Under a toy robot's head, a lithium cell lies in an open tray. A child who gets the head off must still not reach the cell without a tool. Datum: the cell's centre, with x along it and z up.
- Cell: 14.5 across, 52.5 long; its upper half stands out of the tray.
- Tray rim: z 0, 56.6 × 18.6 outside, corners R2.5, walls 1.5. A notch in its +x end, 5 wide and 2.5 deep, lets the cell's lead out under the part's edge.
- Tray bosses: (21, −11.8) and (−21, 11.8), 4.5 across, tips at z 1, bored for 2.2 × 8 screws.
- A foam pad, 30 × 8 × 2, is available to steady the cell.
- A bundle of wires loops above and may rub on the part.
- 20,000 a year; the cell is to be held still in a 0.7 m fall.

The cover has to close the tray on all sides and press on the cell without denting it. A thin ABS moulding does it, with walls of 1.5 to match the tray.

Its ceiling lies 8.65 above the cell's axis. The cell takes 7.25 of that, which leaves 1.4 for the 2 mm pad: it is squeezed by 0.6, enough to hold the cell down and take up differences in its sleeve.

Two lugs, 7 across, reach out over the tray's bosses. Each has a socket 4.7 across and 1 deep that drops over the boss's tip, so the cover is in place before a screw is started. Above the socket 2 mm of plastic remains under the screw's head.

The upper edges are rounded R2.25 outside and R0.75 inside, which spares the wires above and keeps the wall even. The walls lean 1° so that the part leaves its mould.

CAD program (CadQuery, mm):

```python
"""Cell cover, drawn in its place in the robot: the cell's centre lies at (0, HOLDER_Y, CELL_Z), that is (0, -2, 33.75)."""

import cadquery as cq

DRAFT, FINE_DRAFT = 1, 0.5  # walls; bosses and ribs
WALL = 2
LEAD_IN = 0.3
SCREW = (2.2, 8, 1.8, 2.4, 4.5)
CELL_D = 14.5
CELL_LONG = 52.5
CELL_PLAY = 0.55
HOLDER_Y = -2
HOLDER_Z = 25
HOLDER_WALL = 1.5
HOLDER_SIZE = [size + 2 * (CELL_PLAY + HOLDER_WALL) for size in (CELL_LONG, CELL_D)]
HOLDER_CORNER, HOLDER_BLEND = 2.5, 1.5 * HOLDER_WALL  # outer radii of the upright corners and of floor and ceiling; inside they are one wall less
CELL_Z = HOLDER_Z + HOLDER_WALL + CELL_D / 2  # holder and cover meet here
PAD_SIZE, PAD_SQUEEZE = (30, 8, 2), 0.6
COVER_CEILING = CELL_Z + CELL_D / 2 + PAD_SIZE[2] - PAD_SQUEEZE
COVER_SCREW_X, COVER_SCREW_Y, COVER_LUG_D, COVER_PILOT = 21, 11.8, 7, 1
SIDES = (-1, 1)  # the robot's right, its left
COVER_SCREWS = [(s * COVER_SCREW_X, HOLDER_Y - s * COVER_SCREW_Y) for s in SIDES]


def level(z):
    """A level workplane that looks up."""
    return cq.Workplane("XY", origin=(0, 0, z))


def bores(places, d, mouth, end):
    """Upright holes with a lead-in, d across at the mouth."""
    holes = level(mouth).pushPoints(places).circle(d / 2).extrude(end - mouth)
    lead_ins = level(mouth).pushPoints(places).circle(d / 2 + LEAD_IN).extrude(LEAD_IN + 0.1, taper=45)
    return holes.union(lead_ins)


def cell_box(end, inset=0):
    """Upper half of the box round the cell, drafted from the cell's axis toward end, where its edge is blended."""
    width, depth = [size - 2 * inset for size in HOLDER_SIZE]
    outline = cq.Sketch().rect(width, depth).vertices().fillet(HOLDER_CORNER - inset).reset()
    return (
        cq.Workplane("XY", origin=(0, HOLDER_Y, CELL_Z))
        .placeSketch(outline)
        .extrude(end - CELL_Z, taper=DRAFT)
        .faces(">Z")
        .edges()
        .fillet(HOLDER_BLEND - inset)
    )


def make_cell_cover():
    """Shuts the cell in on all sides, and presses it down through a foam pad."""
    lug_top = CELL_Z + COVER_PILOT + WALL
    lugs = (
        level(CELL_Z)
        .pushPoints([(x, (y + HOLDER_Y) / 2) for x, y in COVER_SCREWS])
        .slot2D(COVER_SCREW_Y + COVER_LUG_D, COVER_LUG_D, 90)
        .extrude(lug_top - CELL_Z, taper=FINE_DRAFT)
    )
    screw_holes = level(lug_top).pushPoints(COVER_SCREWS).circle(SCREW[3] / 2).extrude(-WALL)
    return (
        cell_box(COVER_CEILING + HOLDER_WALL)
        .union(lugs)
        .cut(cell_box(COVER_CEILING, HOLDER_WALL))
        .cut(bores(COVER_SCREWS, SCREW[4] + 0.2, CELL_Z, CELL_Z + COVER_PILOT))
        .cut(screw_holes)
    )


result = make_cell_cover()
```
